Fertiliser tends to bridge over a hopper's outlet. A slow stirrer prevents it, and this is its upright, which carries two bought steel rods, 4 by 80 mm.

A gearbox below has an output shaft 8 mm in diameter that stands 14 mm out of its top face, with a 4 mm cross hole 8 mm above the face. It is rated at 5 N m and turns at 81 rpm. It gears the spreader disc's shaft down 16:1, and the motor that turns that shaft gives it 4.5 N m at its peak. The hopper's floor opens into a neck 124 mm wide; the floor is about 50 mm above the same face, and that's where the bridges form.

The post stands in moving, corrosive grain that must flow past it. We need 30,000 a year, and the rods must never work loose into the spreader.

One of the two rods can do a second job. I run the lower one through post and gearbox shaft, so it drives the post and stirs as well, and no separate pin is needed. At 5 N m it is sheared with 5,000 / 8 = 625 N on each side, about 50 MPa.

The upper rod sits 55 mm above the gearbox's face, at the hopper's floor, and is turned 90 degrees from the lower one. Both are pressed into reamed holes. I order them in cold-drawn stainless steel: plain steel rusts in fertiliser, and a rod that thins in its hole comes loose.

The post is 12 mm thick round the shaft, which leaves 2 mm of wall. Above, it tapers to 8 mm to leave room for the grain. At the upper cross hole 5 N m gives about 86 MPa of shear, which 303 stainless bears.

But 5 N m is only the gearbox's rating, and nothing holds the drive to it. If a lump jams the stirrer, the motor can force up to 4.5 x 16 = 72 N m through. That would be about 720 MPa in the lower rod and 1,240 MPa at the upper cross hole, far more than either bears, and broken pieces would fall into the spreader. Even 5 N m is too much for a rod that is caught at one tip, 40 mm out: 5,000 / 40 = 125 N bends it where it leaves the post with about 720 MPa, and it would stay bent or in time break off. So I ask the gearbox's designer for a slipping clutch inside the gearbox, between the disc's shaft and the post, so that the disc isn't held back. It must let go at 2 N m on the post, which is only 2 / 16 = 0.125 N m if it sits at the gearbox's input. That leaves about 290 MPa in the rod, which cold-drawn stainless bears. Whether 2 N m still breaks the bridges must be tried with damp fertiliser. The model below is of the post alone. It fits the same output shaft with the clutch behind it, but mustn't run until the gearbox has one.

It is round all over, so it's turned from bar, with three drilled holes. Its foot stays 1 mm clear of the gearbox.

The part in OpenSCAD (millimetres):

```openscad
// Agitator post. The lower rod pins it to the gearbox's shaft; the upper one breaks bridges over the hopper's neck.
// The gearbox's top face is at z = 150.

$fn = 96;
eps = 0.01;

PIN_PRESS = 0.03;
AGITATOR_BORE = [8, 14];  // diameter, depth
AGITATOR_FOOT = 151;
AGITATOR_TOP = 212;
AGITATOR_Z = [158, 205];

AGITATOR_PROFILE = [
    [0, AGITATOR_FOOT], [6, AGITATOR_FOOT], [6, AGITATOR_FOOT + 17], [4, AGITATOR_FOOT + 23],
    [4, AGITATOR_TOP - 1], [3, AGITATOR_TOP], [0, AGITATOR_TOP]
];
AGITATOR_WAYS = [45, 135];

// A hole across the post for a pressed-in rod
module rod_hole(z, angle, d = 4) {
    translate([0, 0, z])
        rotate([0, 90, angle])
            cylinder(d = d - PIN_PRESS, h = 15, center = true);
}

difference() {
    rotate_extrude()
        polygon(AGITATOR_PROFILE);

    translate([0, 0, AGITATOR_FOOT - eps])
        cylinder(d = AGITATOR_BORE[0] + 0.05, h = AGITATOR_BORE[1] + eps);

    // The rods are of stainless steel, as one that rusts thin in its hole comes loose
    for (i = [0, 1])
        rod_hole(AGITATOR_Z[i], AGITATOR_WAYS[i]);
}
```
